- One at each end of a cam shaft. Carries its bearing and lets a fitter shift the shaft sideways by at least 0.4 mm either way. This must not move the bearing endwise.
- Datum: the sleeve's outer face.
- Housing wall: 100 mm H7 bore, from 1 mm outside the datum to 39 mm in, opened to 102 mm at its inner end, with a flat face 118 mm across on the inside. Fitted from inside, through a window of 108 x 136 mm.
- Bearing cup: 62 mm outside, from 24 to 38 mm deep.
- An adjusting ring screws in behind the cup: M85x1.5, shoulder at 14 mm.
- Two M10 screws press on the outside, 17 mm in, with 5 kN each.
- Thrust 3.9 kN outward; radial load about 2 kN. Oil inside.
- 1,200 a year.

In a round housing bore, turning a carrier with an eccentric bore shifts the shaft. I set that bore 0.5 mm off centre. An outside thread would make the carrier travel as it turns, so the outside is plain, 99.98 mm in the 100 mm bore, and sealed by an O-ring.

Thrust then needs a stop. A flange 108 mm in diameter and 5 mm thick bears on the inside of the wall: 3.9 kN over about 820 mm² is 5 MPa. It passes the window edge-on.

The clamp screws would raise burrs on the fit, so their tips land in a groove 12 mm wide and 0.5 mm deep. Even there the thin side keeps about 6 mm outside the thread relief.

Two 4 mm holes in the face take a pin spanner, and a third shows which side is thick. It stands 15° off the thickest point, so the two ends are lined up by the spanner holes, not by this one. The sleeve is C45, turned in two settings 0.5 mm apart, ground outside and blackened.

The model, in build123d:

```python
"""Eccentric sleeve."""

from math import cos, radians, sin
from build123d import *

SIDE = 100
CAST_R = 4
BORE_DEPTH = 54
INPUT_BEARING = (35, 62, 18, 14)
SLIP = 0.02
CHAMFER = 1
BREAK = 0.5
RING_PORT = (85, 1.5, INPUT_BEARING[1])
PORT_DEPTH = 14
RELIEF_W = 3
UNDERCUT = 0.25
GROOVE_W = 4
GROOVE_DEPTH = 2.4
GALLERY = (21, 27, 1.5)
SUNK = 1
SLEEVE_FACE = SIDE - SUNK
PIN_DEPTH = 5
SLEEVE_D, SLEEVE_PIN_D, SLEEVE_PIN_R = 100, 4, 46.5
SLEEVE_PIN_ANGLES = (0, 180, 255)  # the spanner's pair is lined up alike at both ends of the shaft; the third hole shows the thick side, 15 degrees off its thickest point
ECCENTRIC = 0.5
SLEEVE_L = 39
SLEEVE_FLANGE = (108, 5)
SLEEVE_DISH = (70, 4)
SLEEVE_O_RING = 31
CLAMP_X = 82
CLAMP_GROOVE = (12, 0.5)
DOWN = (Align.CENTER, Align.CENTER, Align.MAX)


def around(radius, angles=(0, 180)):
    return [(radius * cos(radians(angle)), radius * sin(radians(angle)), 0) for angle in angles]


def port(size, depth, sunk=0, gallery=False):
    """The seat of the adjusting ring and the cup: chamfer, fine thread and its relief, lead-in for the ring's own O-ring, H7 bore."""
    with BuildPart() as seat:
        with BuildSketch(Plane.XZ):
            Polygon((0, -depth), *port_profile(size, depth, sunk), (0, sunk + CAST_R), align=None)
            for r, z0, z1 in port_grooves(size)[:1 + gallery]:
                Polygon((0, z0), (r, z0), (r, z1), (0, z1), align=None)
        revolve()
    return seat.part


def port_grooves(size):
    """Thread relief and gallery: radius, from, to."""
    thread, pitch, bore = size
    return [(thread / 2 + UNDERCUT, -PORT_DEPTH, 2 * pitch - PORT_DEPTH), (bore / 2 + GALLERY[2], -GALLERY[1], -GALLERY[0])]


def port_profile(size, depth, sunk=0):
    mouth, r = size[0] / 2, size[2] / 2
    return [(r, -depth), (r, -PORT_DEPTH - CHAMFER), (r + CHAMFER, -PORT_DEPTH), (mouth, -PORT_DEPTH),
            (mouth, sunk - CHAMFER), (mouth + CHAMFER, sunk), (mouth + CHAMFER, sunk + CAST_R)]


def drilled(d, depth, mouth=0):
    """A hole from z = 0 down, chamfered only if a mouth is given."""
    with BuildPart() as hole:
        Cylinder(d / 2, depth, align=DOWN)
        if mouth:
            Cone(0, d / 2 + mouth, d / 2 + mouth, align=DOWN)
    return hole.part


def shaft_profile(steps, edge=CHAMFER):
    """Radius and height along a stepped shaft, with a chamfer on each end and shoulder."""
    sizes, points = [0, *(step[0] for step in steps), 0], []
    for below, (d, z0, z1), above in zip(sizes, steps, sizes[2:]):
        points += [(d / 2 - edge, z0), (d / 2, z0 + edge)] if d - below > 2 * edge else [(d / 2, z0)]
        points += [(d / 2, z1 - edge), (d / 2 - edge, z1)] if d - above > 2 * edge else [(d / 2, z1)]
    return list(dict.fromkeys(points))


def dished(d, depth, length):
    return [(0, 0), (0, depth - length), (d / 2, depth - length), (d / 2, -length)]


SLEEVE_STEPS = [(SLEEVE_FLANGE[0], -SLEEVE_L - SLEEVE_FLANGE[1], -SLEEVE_L), (SLEEVE_D - SLIP, -SLEEVE_L, 0)]
SLEEVE_GROOVES = [(RELIEF_W / 2 - SLEEVE_L, RELIEF_W, UNDERCUT), (-SLEEVE_O_RING, GROOVE_W, GROOVE_DEPTH), (CLAMP_X - SLEEVE_FACE, *CLAMP_GROOVE)]

with BuildPart() as sleeve:
    with BuildSketch(Plane.XZ):
        Polygon(*shaft_profile(SLEEVE_STEPS, BREAK), *dished(*SLEEVE_DISH, SLEEVE_L + SLEEVE_FLANGE[1]), align=None)
        for z, width, depth in SLEEVE_GROOVES:
            with Locations((SLEEVE_D / 2, z)):
                Rectangle(2 * depth, width, mode=Mode.SUBTRACT)
    revolve()
    with Locations((0, ECCENTRIC)):
        add(port(RING_PORT, BORE_DEPTH), mode=Mode.SUBTRACT)
    with Locations(*around(SLEEVE_PIN_R, SLEEVE_PIN_ANGLES)):
        add(drilled(SLEEVE_PIN_D, PIN_DEPTH), mode=Mode.SUBTRACT)

result = sleeve.part
```
